On a mill's 40 mm shaft a coil spring pushes between a fixed bronze bush and a ball thrust bearing. One seat is needed at each end of the spring, and a single design should serve both.

- Spring: 56 mm outside, 6 mm wire, up to 805 N. It must not touch the shaft, which turns at up to 800 rpm while the seats stand still.
- Bush end: 50 mm outside, standing 6 mm out of its housing.
- Bearing end: a loose housing washer, 60 mm outside, 42 mm bore and 4.4 mm thick, which the seat must centre.
- At the bearing end a shroud of 69 mm bore turns round the seat.
- Grease and some meal dust.
- 300 a year.

The two ends differ only in what the seat's back rests on, so the back has two steps. A 60.4 mm recess, 2 mm deep, centres the bearing's washer. Inside it a 50.2 mm recess, 2.5 mm deeper, fits over the bush. Whichever neighbour is there finds its own step.

The spring's side has a 57 mm recess, 3.5 mm deep, which holds the coil central. The 42 mm bore then clears the shaft by 1 mm all round.

Over the bush the rim reaches 4.5 mm, so it stops 1.5 mm short of the housing. The outside is 68 mm, which leaves 0.5 mm to the turning shroud.

It is turned from C45 bar. On the bush, 805 N over 578 mm² is only 1.4 MPa, so it needs no hardening.

CAD program (CadQuery, mm):

```python
"""Spring seat. It keeps the spring off the shaft; its back fits the bush's end or the thrust bearing's housing washer."""

import cadquery as cq

BUSH_D = 50
BORE = 40
SPRING_D = 56
SEAT_D, SEAT_LIP, SEAT_ON_BUSH, SEAT_ON_RACE, SEAT_RIM = 68, 3.5, 3, 5.5, 7.5  # the spring's seats, from the spring's end
RACE_OUTER = 60

# the blank, from the lip's end to the rim
result = (
    cq.Workplane("XY", origin=(0, 0, -SEAT_LIP))
    .circle(SEAT_D / 2)
    .circle(BORE / 2 + 1)
    .extrude(SEAT_LIP + SEAT_RIM)
)

# the spring's side
spring_recess = cq.Workplane("XY", origin=(0, 0, -SEAT_LIP)).circle(SPRING_D / 2 + 0.5).extrude(SEAT_LIP)

# the back: the race's recess, and the bush's below it
race_recess = cq.Workplane("XY", origin=(0, 0, SEAT_ON_RACE)).circle(RACE_OUTER / 2 + 0.2).extrude(SEAT_RIM - SEAT_ON_RACE)
bush_recess = cq.Workplane("XY", origin=(0, 0, SEAT_ON_BUSH)).circle(BUSH_D / 2 + 0.1).extrude(SEAT_RIM - SEAT_ON_BUSH)

result = result.cut(spring_recess).cut(race_recess).cut(bush_recess)
```
